This link joins the roll drive of a welding robot to the fork that carries its wrist, with a 33 mm bundle of cables running through the middle. The drive ends in a steel ring, and lengths run along the roll axis from that ring's front face. The ring offers a spigot 95.8 mm across and 4 mm high, twelve M5 threads on a 132 mm circle and a 4 mm dowel 66 mm above the axis, midway between two of the threads. At 207 mm the fork begins: it has a 52 mm register 4 mm deep, a 4 mm dowel 34 mm above the axis, and four M8 screws that arrive from the front, 30 mm to either side, at 27 mm above and 12 mm below the axis. Bending at the drive end reaches 600 N m, and torsion 95 N m. The link must pass a 160 mm gap between clamps. Yearly need: 1,000.

A closed tube suits bending, torsion and a central cable way, so I cast the neck hollow in A356, in sand with a core. It starts nearly round at the drive and becomes a rounded square of about 108 x 90 mm at the fork, where the M8 screws need the corners. The walls are 6 mm.

Near the root the section is close to a tube of 117 mm over 105 mm, with a modulus of 55,000 mm³. At 600 N m it bears about 11 MPa, so casting thickness rather than strength sets the wall.

The root flange is 142 mm across and 7 mm thick. Just ahead of it the body is turned to 122 mm, which clears the M5 heads by 0.75 mm. The front wall is 14 mm thick to give the M8 threads their length; it has a 3 mm high spigot for the fork and a 42 mm passage for the cables. Only the two ends are machined.

The part in CadQuery (millimetres):

```python
"""Neck. z runs along the roll axis and y points up; the steel ring's front face, the brief's zero, is at z = 121, and the fork begins at z = 328."""

from math import acos, atan2, cos, hypot, radians, sin, tan
import cadquery as cq

DRAFT, STOCK, LEAD_IN, FIT = 1.5, 3, 0.5, 0.04  # FIT comes off a pilot's diameter
CLEAR = {3: 3.4, 4: 4.5, 5: 5.5, 6: 6.6, 8: 9}
DOWEL = 4
DOWEL_L = {4: 12, 6: 16, 8: 20}
RING_X = (111, 121)
RING_SPIGOT = 96
RING_CIRCLE = 132
RING_SCREWS = 12
NECK_FLANGE, NECK_FLANGE_T, NECK_ROOT, NECK_END, NECK_WALL = 142, 7, 121, 328, 14
NECK_SPIGOT, PASSAGE, FORK_SCREWS = 52, 42, [(y, z) for y in (-30, 30) for z in (-12, 27)]


def level(z):
    return cq.Workplane("XY", origin=(0, 0, z))


def outline(circles, z):
    """A band laid anticlockwise round circles (u, v, r)."""
    runs = []
    for (u, v, r), (p, q, s) in zip(circles, circles[1:] + circles[:1]):
        a = atan2(q - v, p - u) - acos((r - s) / hypot(p - u, q - v))
        runs.append(((u + r * cos(a), v + r * sin(a)), (p + s * cos(a), q + s * sin(a))))
    band = level(z).moveTo(*runs[0][0])
    for (_, end), (after, _) in zip(runs, runs[1:] + runs[:1]):
        band = band.lineTo(*end).tangentArcPoint(after, relative=False)
    return band.close().val()


def turned(*profile):
    """A solid of revolution about z from points (r, z)."""
    return cq.Workplane("XZ").polyline(profile).close().revolve(360, (0, 0, 0), (0, 1, 0))


def pilot_drill(d):
    return d - (0.2 if d < 13 else 0.5)


def neck_section(z, wide, high, r, wall=0):
    """A rounded square whose upper and lower sides are crowned for draft."""
    u, v, c = wide - r, high - r, r - wall
    return outline([(-u, -v, c), (0, -v - u / 30, c), (u, -v, c), (u, v, c), (0, v + u / 30, c), (-u, v, c)], z)


NECK_ROWS = [(126, 60, 60, 58), (146, 59, 58, 54), (180, 56, 52, 35), (215, 55, 49, 28), (270, 54, 47, 25), (NECK_END + 8, 54, 45, 23)]  # along, half width, half height, corner


def neck_loft(wall=0):
    return cq.Workplane(obj=cq.Solid.makeLoft([neck_section(*row, wall) for row in NECK_ROWS]))


def neck_skin():
    """z runs along the roll axis."""
    top = RING_X[1] + NECK_FLANGE_T + 4
    eaves = top - 90 * tan(radians(DRAFT))
    roof = (
        cq.Workplane("XZ")
        .polyline([(-90, RING_X[1] - 4), (90, RING_X[1] - 4), (90, eaves), (0, top), (-90, eaves)])
        .close()
        .extrude(90, both=True)
    )
    flange = level(RING_X[1]).circle(NECK_FLANGE / 2).extrude(20).intersect(roof)
    return neck_loft().union(flange)


def neck_room():
    return neck_loft(6).intersect(
        turned((0, 137), (40, 137), (80, 150), (80, NECK_END - NECK_WALL), (0, NECK_END - NECK_WALL))
    )


root, front = RING_X[1], RING_X[1] + NECK_FLANGE_T
neck = neck_skin().cut(neck_room())
neck = neck.cut(level(front).circle(85).circle((NECK_ROOT + 1) / 2).extrude(6))

# Ring seat with its lead-in, and the bore behind it
seat, bore = RING_SPIGOT / 2, RING_SPIGOT / 2 - STOCK
neck = neck.cut(
    turned(
        (0, root),
        (seat + LEAD_IN, root),
        (seat, root + LEAD_IN),
        (seat, root + 6),
        (bore, root + 6),
        (bore, 145),
        (0, 145),
    )
)

# Fork spigot
r = (NECK_SPIGOT - FIT) / 2
neck = neck.cut(
    turned(
        (0, NECK_END + 3),
        (r - LEAD_IN, NECK_END + 3),
        (r, NECK_END + 3 - LEAD_IN),
        (r, NECK_END),
        (90, NECK_END),
        (90, NECK_END + 10),
        (0, NECK_END + 10),
    )
)

# Ring screws and dowel
neck = (
    neck.copyWorkplane(level(root))
    .polarArray(RING_CIRCLE / 2, 15, 360, RING_SCREWS)
    .circle(CLEAR[5] / 2)
    .cutBlind(NECK_FLANGE_T)
    .copyWorkplane(level(root))
    .pushPoints([(0, RING_CIRCLE / 2)])
    .circle(DOWEL / 2)
    .cutBlind(NECK_FLANGE_T)
)

# Passage, fork screws and fork dowel; the drill goes 1 deeper than the reamer
depth = DOWEL_L[DOWEL] / 2 + LEAD_IN
neck = (
    neck.copyWorkplane(level(NECK_END + 3))
    .pushPoints([(0, 0)])
    .hole(PASSAGE, 20)
    .copyWorkplane(level(NECK_END))
    .pushPoints(FORK_SCREWS)
    .hole(8, NECK_WALL)
    .copyWorkplane(level(NECK_END))
    .pushPoints([(0, 34)])
    .hole(DOWEL, depth)
    .copyWorkplane(level(NECK_END))
    .pushPoints([(0, 34)])
    .hole(pilot_drill(DOWEL), depth + 1)
)

result = neck
```
